The cranks of a walking toy are stacks of flat plies on a gear motor's shaft. Two outer plies alone have only 4.4 mm of shaft to sit on, so the crank wobbles. Design an inner ply that lengthens this seat.

From the shaft's axis and the torso's outer face:

- The shaft is 5.4 mm in diameter with two flats 3.7 mm apart.
- The torso wall is 3 mm thick, with a 14.6 mm hole round the shaft. The hub must turn freely inside it.
- The next crank ply begins 0.5 mm outside the torso's face.
- The gearbox's boss ends 3.7 mm inside that face.
- Three 2.2 mm dowels tie the plies together, 4.8 mm from the axis: two in line across the flats, and one a quarter turn from them.

The motor stalls at 40 mN m when a child holds the legs. No glue; 20,000 a year.

The space between the next ply and the gearbox boss is 4.2 mm, so a 3 mm ply fits with 1.2 mm to spare. It lengthens the seat from 4.4 to 7.4 mm. I laser-cut it from birch plywood, which gives the flatted hole its shape in one pass.

A plain 14 mm disc turns in the torso's hole with 0.3 mm of clearance all round. The shaft hole and its flats are 0.08 mm undersize, as are the dowel holes, so everything holds by pressing. With the whole 7.4 mm seat sharing the stall torque, the wood at the flats sees about 2 MPa.

The disc can't be much smaller: between dowel and rim there is just over 1.1 mm of wood, and about the same between one dowel and the round of the shaft.

The dowel holes miss the laser's limit: they are drawn at 2.12 mm, and its smallest round hole is 2.2 mm. The dowels must grow to 2.3 mm and their holes, in all three plies, to 2.22 mm. That still leaves just over 1 mm of wood on both sides of a dowel.

The part in build123d (millimetres):

```python
"""Crank hub. Z is the shaft's axis; Z = 0 is the middle of the ply, 1 mm inside the torso's outer face."""

from build123d import *

T = 3  # birch plywood, sanded to within 0.05; each batch is gauged and T set to it, so that slots and stacks follow the sheet
GRIP = 0.08  # the holes are so much narrower than the shaft and the dowels pressed into them
FINEST = 2.2  # the laser's smallest round hole; the dowel holes are drawn smaller still, by GRIP
WEB_DOWEL_D, WEB_DOWEL_R = FINEST, 4.8
CRANK_HUB_D = 14
SHAFT_D = 5.4
SHAFT_FLAT = 3.7


def shaft_hole():
    """Tight on the TT gear motor's shaft with two flats."""
    with BuildSketch() as hole:
        Circle((SHAFT_D - GRIP) / 2)
        Rectangle(SHAFT_D, SHAFT_FLAT - GRIP, mode=Mode.INTERSECT)
    return hole.sketch


def cut_crank_dowels():
    with PolarLocations(WEB_DOWEL_R, 3, start_angle=90, angular_range=270):
        Circle((WEB_DOWEL_D - GRIP) / 2, mode=Mode.SUBTRACT)


hole = shaft_hole()
with BuildPart() as hub:
    with BuildSketch():
        Circle(CRANK_HUB_D / 2)
        add(hole, mode=Mode.SUBTRACT)
        cut_crank_dowels()
    extrude(amount=T / 2, both=True)

result = hub.part
```
